Design the guide that steadies a hanging linear actuator in a cleaning robot. The actuator lifts the rear wiper by a rope. It hangs from one pin and can swing sideways; when the wiper is off to one side, the rope pulls it over with about 100 N at its lower collar.

Take the actuator's axis as the origin, with y to the rear and z from the floor.

- The collar is 36 mm across and spans z = 256 to 271. It should be held within 1 mm of centre.
- Below it is a steel chassis plate, top face at z = 197, with a 40 mm hole on the axis for the rod.
- A vacuum motor, 120 mm across, stands centred at x = 100, y = 32.
- A pump occupies everything beyond x = −62; its fixing foot, 4 mm thick on the plate, reaches x = −47.
- A hose passes behind y = 70.
- A battery in its tray fills the space in front of y = −61. The foot of its strap lies on the plate from x = 27 to 57, and reaches back to y = −26.

Expect damp air and some spray. One per machine, 1,500 a year.

An eye round the collar and one leg to the chassis plate are enough. Both come from a single 3 mm mild steel blank, laser cut and bent once, then welded down and powder coated.

The eye lies at z = 263 to 266, within the collar's length. Its bore is 36.6 mm, so the collar has 0.3 mm of play on each side. The ring is about 5 mm wide at its narrowest, and its rounded rear corners stay clear of the vacuum motor.

The leg stands in front, 38 to 41 mm from the axis, well off the rod's hole and away from the hose. It is 40 mm wide. Because the load acts 39.5 mm from the leg, it twists it: 100 N × 39.5 mm gives about 33 MPa and moves the eye some 0.4 mm, which makes 0.7 mm with the play. In 2 mm sheet that movement would be over 1 mm.

CAD program (build123d, mm):

```python
"""Actuator guide. The eye steadies the wiper actuator's collar; the leg is welded on the chassis plate. z = 0 is the eye's underside, 263 above the floor."""

from build123d import *

WALL = 3
BASE_TOP = 200
FLOOR_Z = BASE_TOP - WALL
SHEET, BEND_R = 3, 4
LIFTER_GUIDE_Z = 263


def rounded_outline(corners):
    """A polygon from corners (x, y, radius)."""
    with BuildSketch() as outline:
        Polygon(*[(x, y) for x, y, _ in corners], align=None)
        for x, y, radius in corners:
            if radius:
                fillet(outline.vertices().sort_by_distance((x, y, 0))[0], radius)
    return outline.sketch


def flange(at, start, end, thick, radius, leg, way=1):
    """A square bend and its leg on the edge of a plate that lies on a plane, left of start to end. way: 1 folds it up, -1 down."""
    a, b = at.from_local_coords(start), at.from_local_coords(end)
    along, up = (b - a).normalized(), at.z_dir * way
    out = along.cross(at.z_dir)
    section = Plane(a + at.z_dir * (thick if way > 0 else 0) + up * radius, out, out.cross(up))
    with BuildPart() as fold:
        with BuildSketch(section):
            Circle(radius + thick)
            Circle(radius, mode=Mode.SUBTRACT)
            Rectangle(radius + thick, radius + thick, align=(Align.MIN, Align.MAX), mode=Mode.INTERSECT)
            with Locations((radius, 0)):
                Rectangle(thick, leg, align=Align.MIN)
        extrude(amount=(b - a).length, dir=along)
    return fold.part


with BuildPart() as guide:
    with BuildSketch():
        add(rounded_outline([(-20, -34, 0), (20, -34, 0), (26, 26, 22), (-26, 26, 22)]))
        Circle(18.3, mode=Mode.SUBTRACT)
    extrude(amount=SHEET)
    add(flange(Plane.XY, (-20, -34), (20, -34), SHEET, BEND_R, LIFTER_GUIDE_Z - FLOOR_Z - BEND_R, -1))

result = guide.part
```
